- Foot of a benchtop pipetting robot: it carries everything and hides the screen's cable. 400 a year.
- Datum: x from the centreline, y rearward from the column's front face, z up from the bench.
- On its top face, z = 27, stand two bare aluminium frame cheeks (x = ±74 to ±82, y = 1.5 to 146), a console (x = ±93 from y = -259 to -166, then ±82 to y = 0, front corners of 28 mm radius) and side shells (x = ±82 to ±93, y = -166 to 156, rear corners of 20 mm).
- A gas spring's threaded M4 rod end comes down to z = 5 at x = 0, y = 44, and pushes with 32 N.
- Rubber feet, 20 mm across and 5 mm high, go underneath.
- Load: 21.1 kg, or 207 N. The whole machine may weigh 25 kg.
- Mains parts hang above it behind y = 100. Spills from the front must not reach them and must drain.
- It is wiped with 70% ethanol and earthed through the cheeks.

The base needs flat seats at its sides and room for a cable in the middle, so I mill it from 22 mm of 6061 and anodise it. The seats under the cheeks are masked, because an anodised joint would not carry the earth.

- **Wells:** two pockets, 17 mm deep, leave a 5 mm floor. They remove 136 × (337 + 51) × 17 = 897,000 mm³, or 2.4 kg. Their 12 mm corners admit a stout cutter.
- **Rims:** 25 mm of full height stays at each side, under the cheeks and shells.
- **Dam:** a 5 mm wall at y = 92 to 97 keeps a spill in the front well away from the mains bay. Six 8.5 mm holes drain both wells.
- **Screws:** all come from below. Counterbores leave 8 mm under the M4 heads and 5 mm under the smaller ones, so short screws serve.
- **Gas spring:** its M4 end screws into the 5 mm floor, about seven turns for 32 N.

CAD program (FreeCAD, mm):

```python
"""Base."""

import FreeCAD as App
import Part
from FreeCAD import Vector

SIDES = (-1, 1)
CLEARANCE = {3: 3.4, 4: 4.5}
COUNTERBORE = {3: 6.5, 4: 8}
HALF, NOSE_Y, REAR_Y = 93, -259, 156
NOSE_R, CORNER_R = 28, 20
FOOT_H, WELL_Z, BASE_Z = 5, 10, 27
CHEEK_X = 74
CHEEK_T = 8
STRUT_Y = 44

CHEEK_MID = CHEEK_X + CHEEK_T / 2
BASE_SCREWS = [(s * CHEEK_MID, y) for s in SIDES for y in (25, 70, 105)]
CONSOLE_SCREWS = [(s * 74, y) for s in SIDES for y in (-185, -50)]
TOE_SCREWS = [(s * 86, y) for s in SIDES for y in (-150, -15, 88)]


def upright(shape):
    """The upright edges of a block."""
    return [e for e in shape.Edges if abs(e.Vertexes[0].Z - e.Vertexes[-1].Z) > 0.01]


def block(x, y, z, r=0):
    """A block from -x to x, between limits in y and z, its upright edges rounded."""
    (y0, y1), (z0, z1) = y, z
    box = Part.makeBox(2 * x, y1 - y0, z1 - z0, Vector(-x, y0, z0))
    return box.makeFillet(r, upright(box)) if r else box


def drill(places, d, low, high):
    return [Part.makeCylinder(d / 2, high - low, Vector(x, y, low)) for x, y in places]


def clear(places, d, grip):
    """Clearance holes, counterbored from the grip to the outer face."""
    shoulder = BASE_Z - grip
    return (drill(places, CLEARANCE[d], shoulder, BASE_Z)
            + drill(places, COUNTERBORE[d], FOOT_H, shoulder))


base = block(HALF, (NOSE_Y, REAR_Y), (FOOT_H, BASE_Z))
for end, radius in ((NOSE_Y, NOSE_R), (REAR_Y, CORNER_R)):
    base = base.makeFillet(radius, [e for e in upright(base) if abs(e.CenterOfMass.y - end) < 0.01])

base = base.cut(block(68, (-245, 92), (WELL_Z, BASE_Z), 12))  # wire way, dammed off from the mains bay
base = base.cut(block(68, (97, 148), (WELL_Z, BASE_Z), 12))

holes = drill([(s * 52, y) for s in SIDES for y in (-150, 20, 120)], 8.5, FOOT_H, WELL_Z)  # drains
holes += drill([(0, STRUT_Y)], 4, FOOT_H, WELL_Z)  # thread for the gas spring
holes += clear(BASE_SCREWS, 4, 8)
holes += clear(CONSOLE_SCREWS + TOE_SCREWS, 3, 5)

result = base.cut(holes)
Part.show(result)
```
